This part carries a servo motor on its machine and holds the loaded bearing. Distances run back from the mounting face.
- Machine: IEC FT130, 130 mm square, spigot 110 j6 × 3.5 mm, four M8 on a 130 mm circle; alternatively M6 cap screws from behind.
- Housing: face at 21 mm, register bore 106 H7 with a 2 mm O-ring.
- Bearing: 52 mm across, from 17 to 37.6 mm, loaded with 1,680 N.
- Shaft seal: 35 × 7 mm, front at 5.5 mm, on a 24 mm shaft.
- Brake: 76 mm body seated at 40 mm, entering the bearing's bore; three M4 × 40 screws on a 62 mm circle, each with a 1 mm bonded seal under its head; 12 N m.
- Four M6 tie bolts at radius 62.5, 56° from horizontal and every 90°, ending at 6 mm.
- An earth screw M4 and a connector screw M3 inside, and room for leads round the bearing.
- Motor torque 35 N m. Splashes.
- 3,000 a year.

The shape mixes a thick plate, a deep hub and a hollow ring, so I cast it in A356 in a metal mould, with 1.5° of draft, and machine the seats, joint faces and holes.

Bearing seat, shoulder and seal seat all open to the rear and get narrower toward the front, so they can be turned from one side and stay in line. The hub is 73 mm across, which leaves 10.5 mm round the bearing. Under 1,680 N the seat sees only 1,680 / (52 × 20.6) = 1.6 MPa.

Behind the corners the casting is cut back to ears 10 mm thick. Each has an M8 thread and an 11 mm seat for the head of an M6 screw. The tie bolts get 15 mm of thread, 2.5 diameters, as aluminium needs. The M8 threads have only 9 mm, 1.1 diameters, so their screws are tightened to 15 N m at most. That is 15 / (0.2 × 0.008) = 9,400 N a screw, and 9,400 / 198 mm² = 47 MPa of shear in the thread, where A356 bears over 100. By friction the four still hold 4 × 9,400 × 0.15 × 0.065 = 367 N m against 35.

The cored ring round the hub gives room to the leads. Three 9 mm ribs cross it, and two of them take the earth and connector screws. The brake's screw heads sink into counterbores in the front recess. The left and right sides also have a small pocket each, which takes a slide in the mould.

The part in FreeCAD (millimetres):

```python
"""Front flange. z = 0 is the mounting face and +z points to the machine, so distances back from that face are negative; x is horizontal and +y is up."""

import math
import FreeCAD as App
import Part
from FreeCAD import Vector

FRAME = 130
DRAFT = 1.5
SLOPE = math.tan(math.radians(DRAFT))
LEAD_IN = 0.5
SLIP = 0.04                      # play of a register or sliding seat, taken off the shaft
CLEARANCE = {2.5: 2.7, 3: 3.4, 4: 4.5, 6: 6.6}
TIE_RADIUS, TIE_ANGLE, TIE_THREAD = 62.5, 56, 6
REGISTER_D, REGISTER_LENGTH, REGISTER_BORE = 106, 8, 96
RING_GROOVE_D, RING_GROOVE_WIDTH, RING_GROOVE_AT = 102.9, 2.8, 2.2
FLANGE_LENGTH, EAR_THICKNESS, FLANGE_CORNER_D, FLANGE_CORNER_R = 21, 10, 161, 4
SPIGOT_D, SPIGOT_HEIGHT = 110, 3.5
MOUNT_CIRCLE, MOUNT_THREAD = 130, 8
MOUNT_SPOT_D, MOUNT_SEAT = 11, -9.5      # behind each ear, a seat for the head of an M6 screw after ISO 4762
RECESS_D, RECESS_FLOOR, CONE_FOOT_D, CONE_TOP_D, CONE_TOP = 62, -5.5, 53, 29, -1
NOTCH_WALL, NOTCH_MOUTH, NOTCH_FLARE, NOTCH_R, FLOOR_R = 41, 37.5, 9, 6, 1.5
POCKET_LENGTH, POCKET_HEIGHT, POCKET_DEPTH, POCKET_R, POCKET_AT = 7, 12.5, 4, 2, -10.5
BRAKE_SCREW = 4
BRAKE_SCREW_SEAT = -9
BRAKE_SCREW_ANGLE = 30
COUNTERBORE_D, PRY_NOTCH_ANGLE = 7.5, 90
FRONT_HUB_D, FRONT_HUB_END, FLANGE_FLOOR, CAST_R = 73, -40, -5, 2
RIB_WIDTH, RIB_ANGLE, RIB_TOP = 9, 60, -20      # three ribs; the first takes the earth screw, the last the brake's socket
EARTH_RADIUS = 42.5
EARTH_SCREW = 4
EARTH_DEPTH = 9
SHAFT_HOLE_D = 25
SEAL_D = 35
SEAL_WIDTH = 7
SEAL_AT = -5.5
FRONT_BEARING, FRONT_BEARING_AT, FRONT_SHOULDER_D = (25, 52, 20.6), -17, 45      # 3205
SMALL_SCREW = 3
SMALL_DEPTH = 7.5
SOCKET_EAR = (-1.3, 11)
BRAKE_SOCKET_RADIUS = 42
ORIGIN, X_AXIS, Y_AXIS, Z_AXIS = Vector(0, 0, 0), Vector(1, 0, 0), Vector(0, 1, 0), Vector(0, 0, 1)


def polar(radius, angle):
    return radius * math.cos(math.radians(angle)), radius * math.sin(math.radians(angle))


def ring_of(radius, count, first):
    return [polar(radius, first + 360 * k / count) for k in range(count)]


TIES = ring_of(TIE_RADIUS, 4, TIE_ANGLE)
MOUNT_HOLES = ring_of(MOUNT_CIRCLE / 2, 4, 45)
BRAKE_HOLES = ring_of(RECESS_D / 2, 3, BRAKE_SCREW_ANGLE)
PRY_NOTCH = polar(RECESS_D / 2, PRY_NOTCH_ANGLE)
EARTH_HOLE = polar(EARTH_RADIUS, RIB_ANGLE)
SOCKET_RIB = RIB_ANGLE + 240
SOCKET_HOLE = polar(math.hypot(SOCKET_EAR[1], BRAKE_SOCKET_RADIUS + SOCKET_EAR[0]), SOCKET_RIB)


def outline(corners, inset=0):
    """A polygon through (x, y) or (x, y, corner radius); an inset needs counterclockwise corners."""
    points = [Vector(corner[0], corner[1], 0) for corner in corners]
    bends = []
    for k, corner in enumerate(corners):
        before = (points[k] - points[k - 1]).normalize()
        after = (points[(k + 1) % len(points)] - points[k]).normalize()
        left = Vector(-before.y - after.y, before.x + after.x, 0)
        point = points[k] + left * (inset / (1 + before.dot(after)))
        radius = corner[2] - math.copysign(inset, before.cross(after).z) if corner[2:] else 0
        half = before.getAngle(after) / 2
        reach = radius * math.tan(half)
        middle = point + (after - before).normalize() * (radius / math.cos(half) - radius)
        bends.append((point - before * reach, middle, point + after * reach))
    edges = []
    for k, corner in enumerate(corners):
        edges.append(Part.LineSegment(bends[k - 1][2], bends[k][0]).toShape())
        if corner[2:]:
            edges.append(Part.Arc(*bends[k]).toShape())
    return Part.Wire(edges)


def tapered(corners, height, draft):
    """A drafted prism that stands on z = 0."""
    top = outline(corners, height * math.tan(math.radians(draft)))
    return Part.makeLoft([outline(corners), top.translated(Vector(0, 0, height))], True, True)


def round_end(prism, height, radius):
    """Fillet all edges of the far end of a prism."""
    return prism.makeFillet(radius, [e for e in prism.Edges if e.CenterOfMass.z > height - 0.01])


def turned(corners):
    """A round piece from its (radius, z) section."""
    section = Part.Face(outline(corners)).rotated(ORIGIN, X_AXIS, 90)
    return section.revolve(ORIGIN, Z_AXIS, 360)


def cylinder(diameter, place, bottom, top):
    return Part.makeCylinder(diameter / 2, top - bottom, Vector(place[0], place[1], bottom))


def lean(depth):
    return abs(depth) * SLOPE


def register(face, way):
    """The outside of a register with its O-ring groove, from the face that it stands on to its tip."""
    outer, root = (REGISTER_D - SLIP) / 2, RING_GROOVE_D / 2
    steps = [(outer, 0), (outer, RING_GROOVE_AT), (root, RING_GROOVE_AT), (root, RING_GROOVE_AT + RING_GROOVE_WIDTH),
             (outer, RING_GROOVE_AT + RING_GROOVE_WIDTH), (outer, REGISTER_LENGTH - LEAD_IN), (outer - LEAD_IN, REGISTER_LENGTH)]
    return [(r, face + way * z) for r, z in steps]


def flange_outline(inset=0):
    """A square with its corners cut by a circle, and a small radius where the two meet."""
    edge, round_r, r = FRAME / 2 - inset, FLANGE_CORNER_D / 2 - inset, FLANGE_CORNER_R - inset
    x = edge - r
    y = math.sqrt((round_r - r) ** 2 - x ** 2)
    angle = math.degrees(math.atan2(y, x))
    start, end = Vector(*polar(round_r, angle), 0), Vector(*polar(round_r, 90 - angle), 0)
    quarter = [
        Part.LineSegment(Vector(edge, -y, 0), Vector(edge, y, 0)).toShape(),
        Part.Arc(Vector(edge, y, 0), Vector(x, y, 0) + Vector(*polar(r, angle / 2), 0), start).toShape(),
        Part.Arc(start, Vector(*polar(round_r, 45), 0), end).toShape(),
        Part.Arc(end, Vector(y, x, 0) + Vector(*polar(r, 90 - angle / 2), 0), Vector(y, edge, 0)).toShape(),
    ]
    return Part.Wire([e.rotated(ORIGIN, Z_AXIS, 90 * k) for k in range(4) for e in quarter])


def flange_body(length):
    """The cast outside: four ears, and behind them a cross that leaves room for the mounting screws."""
    edge, far = FRAME / 2, FRAME
    notch = [(NOTCH_WALL, NOTCH_WALL, NOTCH_R), (edge - NOTCH_FLARE, NOTCH_WALL, NOTCH_R), (edge + NOTCH_FLARE, 2 * NOTCH_MOUTH - NOTCH_WALL), (far, far),
             (2 * NOTCH_MOUTH - NOTCH_WALL, edge + NOTCH_FLARE), (NOTCH_WALL, edge - NOTCH_FLARE, NOTCH_R)]
    height = length - EAR_THICKNESS
    room = round_end(tapered(notch, height, DRAFT), height, FLOOR_R)
    room.translate(Vector(0, 0, -length))
    back = flange_outline(lean(length)).translated(Vector(0, 0, -length))
    body = Part.makeLoft([flange_outline(), back], True, True)
    return body.cut([room.rotated(ORIGIN, Z_AXIS, 90 * k) for k in range(4)])


def flange_room():
    """The cored ring between hub and register, less its three ribs."""
    inner, outer, mouth = FRONT_HUB_D / 2, REGISTER_BORE / 2, FRONT_HUB_END - 3
    slope = lean(mouth - FLANGE_FLOOR)
    room = turned([(inner, mouth), (outer, mouth), (outer - slope, FLANGE_FLOOR), (inner + slope, FLANGE_FLOOR)])
    near, far, side = EARTH_RADIUS - RIB_WIDTH, EARTH_RADIUS + RIB_WIDTH, RIB_WIDTH / 2
    rib = tapered([(near, -side), (far, -side), (far, side), (near, side)], -RIB_TOP, -DRAFT)
    rib.translate(Vector(0, 0, RIB_TOP))
    room = room.cut([rib.rotated(ORIGIN, Z_AXIS, RIB_ANGLE + 120 * k) for k in range(3)])
    return room.makeFillet(CAST_R, [e for e in room.Edges if e.CenterOfMass.z > RIB_TOP + 1])


def side_pocket(side):
    """The pocket in a side of the flange."""
    x, y = POCKET_LENGTH / 2, POCKET_HEIGHT / 2
    corners = [(-x, -y, POCKET_R), (x, -y, POCKET_R), (x, y, POCKET_R), (-x, y, POCKET_R)]
    pocket = round_end(tapered(corners, POCKET_DEPTH, 2 * DRAFT), POCKET_DEPTH, FLOOR_R)
    place = App.Placement(Vector(side * FRAME / 2, 0, POCKET_AT), App.Rotation(Y_AXIS, -90 * side))
    return pocket.transformed(place.toMatrix())


SEAL_END = SEAL_AT - SEAL_WIDTH
FLANGE_BORE = [(FRONT_BEARING[1] / 2 + LEAD_IN, FRONT_HUB_END), (FRONT_BEARING[1] / 2, FRONT_HUB_END + LEAD_IN), (FRONT_BEARING[1] / 2, FRONT_BEARING_AT),
               (FRONT_SHOULDER_D / 2, FRONT_BEARING_AT), (FRONT_SHOULDER_D / 2, SEAL_END - 1), (SEAL_D / 2 + LEAD_IN, SEAL_END - 1),
               (SEAL_D / 2, SEAL_END), (SEAL_D / 2, SEAL_AT), (SHAFT_HOLE_D / 2, SEAL_AT), (SHAFT_HOLE_D / 2, CONE_TOP)]
SPIGOT = [(SPIGOT_D / 2 - LEAD_IN, SPIGOT_HEIGHT), (SPIGOT_D / 2, SPIGOT_HEIGHT - LEAD_IN), (SPIGOT_D / 2, 0)]


def flange_recess(top):
    """The cast recess in the spigot, whose floor rises toward the shaft."""
    wall = RECESS_D / 2
    return turned([(0, top), (wall + lean(top), top), (wall - lean(RECESS_FLOOR), RECESS_FLOOR, CAST_R), (CONE_FOOT_D / 2, RECESS_FLOOR, 2 * CAST_R),
                   (CONE_TOP_D / 2, CONE_TOP), (0, CONE_TOP)])


register_end, hub = -FLANGE_LENGTH - REGISTER_LENGTH, FRONT_HUB_D / 2 + 2
flange = flange_body(FLANGE_LENGTH)
flange = flange.fuse(turned([(0, SPIGOT_HEIGHT), *SPIGOT, (0, 0)]))
flange = flange.fuse(turned([(0, -FLANGE_LENGTH), *register(-FLANGE_LENGTH, -1), (hub, register_end), (hub, FRONT_HUB_END), (0, FRONT_HUB_END)]))
flange = flange.removeSplitter()
flange = flange.cut([flange_room(), side_pocket(1), side_pocket(-1)])
flange = flange.cut(flange_recess(SPIGOT_HEIGHT))
flange = flange.cut(turned([(0, FRONT_HUB_END), *FLANGE_BORE, (0, CONE_TOP)]))

for x, y in MOUNT_HOLES:
    flange = flange.cut(cylinder(MOUNT_THREAD, (x, y), -FLANGE_LENGTH, 0))
    flange = flange.cut(Part.makeCone(MOUNT_THREAD / 2, MOUNT_THREAD / 2 + LEAD_IN, LEAD_IN, Vector(x, y, -LEAD_IN)))
    flange = flange.cut(cylinder(MOUNT_SPOT_D, (x, y), MOUNT_SEAT - FLANGE_LENGTH, MOUNT_SEAT))
for tie in TIES:
    flange = flange.cut(cylinder(TIE_THREAD, tie, -FLANGE_LENGTH, 0))
for hole in BRAKE_HOLES:
    flange = flange.cut(cylinder(CLEARANCE[BRAKE_SCREW], hole, FRONT_HUB_END - 1, SPIGOT_HEIGHT))
    flange = flange.cut(cylinder(COUNTERBORE_D, hole, BRAKE_SCREW_SEAT, SPIGOT_HEIGHT))
flange = flange.cut(cylinder(COUNTERBORE_D, PRY_NOTCH, RECESS_FLOOR, SPIGOT_HEIGHT))
flange = flange.cut(cylinder(EARTH_SCREW, EARTH_HOLE, RIB_TOP, RIB_TOP + EARTH_DEPTH))
flange = flange.cut(cylinder(SMALL_SCREW, SOCKET_HOLE, RIB_TOP, RIB_TOP + SMALL_DEPTH))

result = flange.removeSplitter()
Part.show(result)
```
